A car wash gantry of 1,100 kg stands on four rail wheels, and this part, one on each side of every wheel, carries the axle's bearing under the foot's deck; on an uneven floor it may see 2.7 kN. From the axle's centre, the deck's underside is 68 mm up, the foot's end plate 122 mm ahead, the column's rear wall (at the front wheels only) 220 mm behind and the rail's top 55 mm down; the flange bearing has two M8 screws, 38 mm ahead of and behind the centre, and a sensor cable needs a grommet in a 20 mm hole, 73 mm ahead and 40 mm up. The axle, with its wheel and 32 mm spacers already on, must go in from below, in constant spray, and 2,400 parts are needed a year.

The part hangs a bearing from the deck and must let a complete axle in from below. A flat plate of 8 mm S235 does both. It is cut by laser, welded to deck and end plate, then galvanised and painted with the foot.

- A slot 44 mm wide, open at the bottom and round at the top, clears the 32 mm spacers by 6 mm a side. The bearing then closes it from outside.
- Two M8 threads take the bearing. At 2.7 kN each screw bears on 8 × 8 mm: 1,350/64 = 21 N/mm².
- The top edge runs the full 342 mm from end plate to column back, so at the front wheels the load reaches the column's rear wall; the rear ones use the same part.
- The lower edge is 50 mm below the axle, 5 mm above the rail's top. Behind the bearing it slopes up, since only the deck weld is needed there.
- The 20 mm hole takes the cable's grommet.

The model, in OpenSCAD:

```openscad
// Wheel cheek. About the axle, which enters by the slot from below; it reaches from the foot's end to under the column's back.

$fn = 96;

SOLE_T = 5;
WEB_H = 15;
HEAD_H = 12;
RAIL_TOP = SOLE_T + WEB_H + HEAD_H;
DECK_Z = 160;
DECK_T = 5;
UNDER_DECK = DECK_Z - DECK_T;
END_Y = 70;
END_T = 8;
TREAD_D = 110;
WHEEL_Y = 200;
AXLE_Z = RAIL_TOP + TREAD_D / 2;
CHEEK_T = 8;
COLUMN_BACK = 420;
SMALL_BUSH = 20;
UNIT_PITCH = 76;

CHEEK_CABLE_HOLE = [-73, 40];
SLOT_R = 22;
UNIT_HOLE = 8;

top = UNDER_DECK - AXLE_Z;
low = -50;
front = END_Y + END_T - WHEEL_Y;
back = COLUMN_BACK - WHEEL_Y;
eps = 0.1;

function unit(v) = v / norm(v);

// The arc of radius r that rounds the convex corner at here, counterclockwise.
function rounded(before, here, after, r) =
    let (
        u = unit(before - here),
        v = unit(after - here),
        half = acos(u * v) / 2,
        centre = here + unit(u + v) * r / sin(half),
        start = here + u * r / tan(half) - centre,
        from = atan2(start[1], start[0]),
        sweep = 180 - 2 * half,
        steps = ceil($fn * sweep / 360)
    )
    [for (i = [0 : steps]) centre + r * [cos(from + sweep * i / steps), sin(from + sweep * i / steps)]];

// A closed convex outline through corners [u, v, radius], counterclockwise.
module outline(corners) {
    n = len(corners);
    points = [for (c = corners) [c[0], c[1]]];
    polygon([
        for (k = [0 : n - 1])
            each corners[k][2] > 0
                ? rounded(points[(k + n - 1) % n], points[k], points[(k + 1) % n], corners[k][2])
                : [points[k]]
    ]);
}

module axle_slot() {
    circle(SLOT_R);
    translate([-SLOT_R, low - eps])
        square([2 * SLOT_R, -low + eps]);
}

module cheek() {
    rotate([90, 0, 90])
        linear_extrude(CHEEK_T, center = true)
            difference() {
                outline([
                    [front, low, 0],
                    [60, low, 10],
                    [back, top - 15, 5],
                    [back, top, 0],
                    [front, top, 0]
                ]);
                axle_slot();
                for (y = [-UNIT_PITCH / 2, UNIT_PITCH / 2])
                    translate([y, 0])
                        circle(d = UNIT_HOLE);
                translate(CHEEK_CABLE_HOLE)
                    circle(d = SMALL_BUSH);
            }
}

cheek();
```
